Each of the two turbochargers on a generator set's diesel engine draws air from a cleaner above it. Two rubber elbows lead the air down, and this part joins them.

- Bridge 222 mm between the elbows' mouths, which face each other on one upright axis.
- Fit their 170 mm bores, with room at each end for a hose clip 16 mm wide.
- Pass 45 m³ of air a minute.
- Keep its shape under the clips and under suction. Take a full vacuum, 0.1 MPa, as the worst case of a blocked cleaner.
- Let in no dust: this air is already filtered.
- Stand the engine's vibration and the heat of its enclosure, in surroundings of up to 40 °C.
- 600 a year.

The two mouths are in line, so the joint is a straight piece of tube, sawn to length with plain ends.

Its outside is 170 mm, to fit the elbows. At 274 mm long it enters the upper elbow by 30 mm and the lower one by 22 mm, and a 16 mm clip fits over either lap.

I chose steel because a rubber piece would need ribs to stay round under suction and would give the clips nothing firm to squeeze. With a 2 mm wall, a long tube of this size collapses only at about 2 x 226,000 x (2 / 168)³ = 0.76 MPa, over seven times a full vacuum. S235 is enough for that, with paint against rust.

The bore is 166 mm, so the air moves at 0.75 / 0.0216 = 35 m/s. The elbows take up the vibration, so the pipe needs no bracket of its own.

The part in CadQuery (millimetres):

```python
"""Intake pipe."""

import cadquery as cq

INTAKE_D = 170
INTAKE_Z0 = 2396
INTAKE_Z1 = 2670

result = (
    cq.Workplane("XY")
    .circle(INTAKE_D / 2)
    .circle((INTAKE_D - 4) / 2)
    .extrude(INTAKE_Z1 - INTAKE_Z0)
)
```
